A pocket square's blade is locked by a bolt, and this nut, turned by finger and thumb, tightens it. Distances are from the seat on the head that the nut bears on.

- Seat: flat ring, 12 mm outside, with a 5.3 mm hole.
- Bolt: M5 × 0.8, threaded to 10.4 mm from the seat, ending at 11.9.
- A spring round the bolt, 7 mm outside, pushes nut and seat apart. It must be 4 mm long when the nut is home.
- The head is 15.9 mm thick, centred on the bolt; the nut may not stand out of either side. The window round it leaves 15 mm beside the axis and 26 mm below the seat.
- Torque 0.3 N m, giving 240 N of pull; hands may be oily.
- 100,000 a year.

Finger grip wants the largest diameter that the head hides. At 14.6 mm the nut stays 0.65 mm below each side, and 0.3 N m needs about 41 N round the rim.

Die-cast zinc gives the 36 flutes for nothing, as they run along the pull with 1° of draft. Ring grooves would lock the nut in the die, so they are turned afterwards, in the same chucking as the tapping. They cut the ribs into studs that hold oily fingers. Chrome plating protects the zinc.

A recess 4 mm deep takes the spring, so the nut can bear solidly on the seat. It narrows from 7.8 to 7.4 mm, still clear of the 7 mm spring. The bearing ring between 7.8 and 12 mm carries 240 / 65 ≈ 3.7 MPa. The nut is 10.5 mm long, which leaves 6.5 mm of thread, more than the bolt's diameter.

The model, in CadQuery:

```python
"""Thumb nut."""

from math import radians, tan
import cadquery as cq

THREAD_D = 5.0
NUT_D, NUT_L, NUT_NOSE_D, NUT_EDGE, NUT_DRAFT = 14.6, 10.5, 13.8, 0.4, 1
FLUTES, FLUTE_FLANK = 36, 0.5
GRIP_ROWS, NOSE_ROWS, GRIP_RING_D, NOSE_RING_D, RING_R = 6, 3, 14.0, 13.0, 0.5
RECESS_D, RECESS_DEEP, RECESS_DRAFT = 7.8, 4.0, 3
RING_PITCH = NUT_L / (GRIP_ROWS + NOSE_ROWS)
GRIP_L = GRIP_ROWS * RING_PITCH


def tapered(d, length, angle):
    """A round that hangs from z = 0 and narrows by its draft."""
    cone = cq.Solid.makeCone(d / 2 - length * tan(radians(angle)), d / 2, length, cq.Vector(0, 0, -length))
    return cq.Workplane(obj=cone)


def nut_casting():
    """The nut as it leaves the die: a fluted grip, a plain nose and the recess for the spring."""
    grip, nose = tapered(NUT_D, GRIP_L, NUT_DRAFT), tapered(NUT_NOSE_D, NUT_L, NUT_DRAFT)
    recess = tapered(RECESS_D, RECESS_DEEP, RECESS_DRAFT)
    flute = (
        cq.Workplane("XY")
        .box(FLUTE_FLANK, FLUTE_FLANK, 2 * NUT_L)
        .rotate((0, 0, 0), (0, 0, 1), 45)
        .rotate((0, 0, 0), (0, 1, 0), NUT_DRAFT)
        .val()
    )
    flutes = (
        cq.Workplane("XY")
        .polarArray(NUT_D / 2, 0, 360, FLUTES)
        .eachpoint(lambda loc: flute.moved(loc))
    )
    return grip.cut(flutes).union(nose).edges("<Z").chamfer(NUT_EDGE).cut(recess)


# ring grooves part the ribs into studs, and run on over the nose
rings = (
    cq.Workplane("XZ")
    .pushPoints(
        [(GRIP_RING_D / 2 + RING_R, -k * RING_PITCH) for k in range(GRIP_ROWS + 1)]
        + [(NOSE_RING_D / 2 + RING_R, -(GRIP_ROWS + k) * RING_PITCH) for k in range(1, NOSE_ROWS)]
    )
    .circle(RING_R)
    .revolve(360, (0, 0, 0), (0, 1, 0))
)
bore = cq.Workplane("XY").circle(THREAD_D / 2).extrude(-NUT_L)

result = nut_casting().cut(rings).cut(bore)
```
